This part closes the back of a caulk gun's barrel and joins the barrel to the handle. Distances run forward from its outer back face, on the rod's axis.

- Half-round cradle below the axis: 52.4 mm outside diameter, starting at 3 mm; fixed inside this part.
- Cartridge: 47 to 50 mm across. Its rear end goes in first, tilted, from above.
- Handle: two flat flanges on the back face, from 23 to 42 mm across, with corners up to 25.3 mm from the axis.
- Rod: 6 mm, slides and turns here, with about 230 N of side load.
- Drive spring: 11 mm outside, round the rod, pressing on the back with 23 to 43 N. It must stay centred.
- A 39 mm push disc stops against the inside when the rod is drawn back.
- Load: 380 N pulling handle and cradle apart.
- The maker can draw a round part only once.
- 500,000 a year, used in the wet.

A shallow drawn cup in 1 mm DC01 gives a flat back for the handle's welds and a rim that wraps the cradle.

- **One draw:** at 54.4 mm across and 15 mm deep it needs a blank of about 79 mm, a ratio of 1.45, which one draw can manage. The outer corner radius is 3 mm, so the inner one is two thicknesses.
- **Rim:** the 52.4 mm bore takes the cradle with about 9 mm of straight overlap for spot welds, which the thrust loads in shear.
- **Mouth:** the last 2 mm flare at 15°, giving the cartridge room to tilt on its way in.
- **Spring seat:** a 1 mm deep dish in the back, 13 mm across at its floor, centres the 11 mm spring. Its other side stands into the barrel and meets the push disc.
- **Rod hole:** 6.6 mm, pierced after drawing, so that it still runs free once powder coated.

The model, in FreeCAD:

```python
"""Rear cup."""

from math import cos, radians, tan

import FreeCAD as App
import Part
from FreeCAD import Vector

BORE = 50.8
SHELL_T = 0.8
CUP_T = 1
CUP_DEPTH = 15
CUP_CORNER = 3
FLARE_L, FLARE_ANGLE, FLARE_R = 2, 15, 6  # the cup's mouth lets the cartridge tilt
SEAT_D, SEAT_MOUTH_D, SEAT_DEPTH = 13, 19, 1  # the drive spring's seat
ROD_HOLE = 6.6
CUP_R = BORE / 2 + SHELL_T + CUP_T

FLARE = [(CUP_DEPTH - FLARE_L, CUP_R, FLARE_R), (2 * CUP_DEPTH - FLARE_L, CUP_R + CUP_DEPTH * tan(radians(FLARE_ANGLE)))]
CUP_SKIN = [(SEAT_DEPTH, ROD_HOLE / 2), (SEAT_DEPTH, SEAT_D / 2, 2), (0, SEAT_MOUTH_D / 2, 3), (0, CUP_R, CUP_CORNER), *FLARE]


def line(start, end):
    return Part.LineSegment(start, end).toShape()


def outline(corners, inset=0):
    """The edges along a round pressing's skin, or with inset those of its inner side."""

    def inside(point, along):
        return point + Vector(along.y, -along.x, 0).normalize() * inset

    points = [Vector(c[0], c[1], 0) for c in corners]
    ways = [(q - p).normalize() for p, q in zip(points, points[1:])]
    edges = []
    start = inside(points[0], ways[0])
    for (x, y, radius), a, b in zip(corners[1:-1], ways, ways[1:]):
        corner = Vector(x, y, 0)
        half = a.getAngle(b) / 2
        first = inside(corner - a * (radius * tan(half)), a)
        middle = inside(corner + (b - a).normalize() * (radius / cos(half) - radius), a + b)
        last = inside(corner + b * (radius * tan(half)), b)
        edges += [line(start, first), Part.Arc(first, middle, last).toShape()]
        start = last
    edges.append(line(start, inside(points[-1], ways[-1])))
    return edges


outer = outline(CUP_SKIN)
inner = outline(CUP_SKIN, CUP_T)
hole = line(inner[0].Vertexes[0].Point, outer[0].Vertexes[0].Point)
mouth = line(outer[-1].Vertexes[-1].Point, inner[-1].Vertexes[-1].Point)
profile = Part.Face(Part.Wire([*outer, mouth, *reversed(inner), hole]))

cup = profile.revolve(Vector(0, 0, 0), Vector(1, 0, 0), 360)
cup = cup.common(Part.makeCylinder(2 * CUP_R, CUP_DEPTH, Vector(0, 0, 0), Vector(1, 0, 0)))

result = cup
Part.show(result)
```
